An acoustic beacon lies on top of a towed body, and a wire cage keeps ropes and hands off it. This part closes the cage along the top and ties it to the tow bracket.

x runs forward along the hull; heights count from its axis.

- Bracket: two plates with top edges at height 250, at 38 mm either side of centre, each with an M4 thread at x = 1,428.
- Hoops: 5 mm stainless rod, at x = 1,086, 1,189, 1,292, 1,365 and 1,382. Their tops are at height 259, 52.5 mm either side, with 30 mm corner radii on the rod's centreline. The part joins them on their outside.
- Rear: a 5 mm cross rod at x = 997, height 229, which it must join too.
- Beacon: axis at height 223, radius 37 at most, rear end at x = 1,016.

Seawater at 15 knots, with the odd snagged rope. Six a year.

One 5 mm rod of 316 does it, bent into a long U: forward, up over the hoops on both sides, and across at the rear. It is the same size as the hoops, so the welds join equal sections, and a single bend radius of 7.5 mm needs only one former.

The long runs lie 38 mm either side of centre, in line with the bracket's plates. Resting on the outside of the hoops' corners puts them at height 260.4, which clears the beacon's head by about 14 mm. At the rear the rod drops to height 234 and lies on the cross rod. Ahead of the hoops it steps down to the plates.

The ends are hammered flat to 2 mm and pierced with a 4.3 mm hole. The flats lie on the plates' top edges, so two M4 screws hold the rail without separate lugs.

CAD program (FreeCAD, mm):

```python
"""Cage top rail."""

import math
import FreeCAD as App
import Part
from FreeCAD import Vector

PLATE_T = 10
BRACKET_Y = 33
BRACKET_TOP = 250
SADDLE_W = 100
WIRE = 5
HOOP_TOP = 259
HOOP_R = 30
FLAT_L = 14
HOOP_Y, LOW_RAIL_Z = SADDLE_W / 2 + WIRE / 2, HOOP_TOP - HOOP_R
FLAT_HOLE = 4.3
TOP_RAIL_Y = BRACKET_Y + PLATE_T / 2
TOP_RAIL_Z = LOW_RAIL_Z + math.sqrt((HOOP_R + WIRE) ** 2 - (TOP_RAIL_Y - HOOP_Y + HOOP_R) ** 2)
CAGE_X0, CAGE_X1, CAGE_SCREW_X, WIRE_BEND = 997, 1385, 1428, 7.5


def wire(corners, radius):
    """Round rod bent through the corners."""
    edges = []
    start = corners[0]
    for before, corner, after in zip(corners, corners[1:], corners[2:]):
        a = (before - corner).normalize()
        b = (after - corner).normalize()
        half = a.getAngle(b) / 2
        setback = radius / math.tan(half)
        middle = corner + (a + b).normalize() * (radius / math.sin(half) - radius)
        bend_start, bend_end = corner + a * setback, corner + b * setback
        edges.append(Part.LineSegment(start, bend_start).toShape())
        edges.append(Part.Arc(bend_start, middle, bend_end).toShape())
        start = bend_end
    edges.append(Part.LineSegment(start, corners[-1]).toShape())
    path = Part.Wire(edges)
    section = Part.Wire(Part.makeCircle(WIRE / 2, corners[0], corners[1] - corners[0]))
    return path.makePipeShell([section], True, False)


def flat_end(end, way, side):
    """A rod's end, hammered flat toward one side and pierced for its screw. way: from the end into the rod."""
    thick, width = 0.4 * WIRE, 1.96 * WIRE
    x0, x1 = WIRE / 2 - thick, WIRE / 2
    blade = Part.makeBox(thick, width, FLAT_L, Vector(x0, -width / 2, 0))
    flat = Part.makePolygon([
        Vector(x0, -width / 2, FLAT_L),
        Vector(x1, -width / 2, FLAT_L),
        Vector(x1, width / 2, FLAT_L),
        Vector(x0, width / 2, FLAT_L),
        Vector(x0, -width / 2, FLAT_L),
    ])
    round_end = Part.Wire(Part.makeCircle(WIRE / 2, Vector(0, 0, FLAT_L + 1.2 * WIRE), Vector(0, 0, 1)))
    blade = blade.fuse(Part.makeLoft([flat, round_end], True))
    hole = Part.makeCylinder(FLAT_HOLE / 2, 2 * WIRE, Vector(-WIRE, 0, FLAT_L / 2), Vector(1, 0, 0))
    blade = blade.cut(hole)
    place = App.Placement(end, App.Rotation(side, way.cross(side), way, "ZXY"))
    return blade.transformed(place.toMatrix())


def top_rail_corners(end):
    low = BRACKET_TOP + WIRE / 2
    side = [(end, low), (CAGE_X1 + 20, low), (CAGE_X1, TOP_RAIL_Z), (CAGE_X0 + 8, TOP_RAIL_Z), (CAGE_X0, LOW_RAIL_Z + WIRE)]
    return [Vector(x, -TOP_RAIL_Y, z) for x, z in side] + [Vector(x, TOP_RAIL_Y, z) for x, z in reversed(side)]


end = CAGE_SCREW_X + FLAT_L / 2
rail = wire(top_rail_corners(end - FLAT_L - 1.2 * WIRE), WIRE_BEND)
for side in (-1, 1):
    rail = rail.fuse(flat_end(Vector(end, side * TOP_RAIL_Y, BRACKET_TOP + WIRE / 2), Vector(-1, 0, 0), Vector(0, 0, -1)))

result = rail
Part.show(result)
```
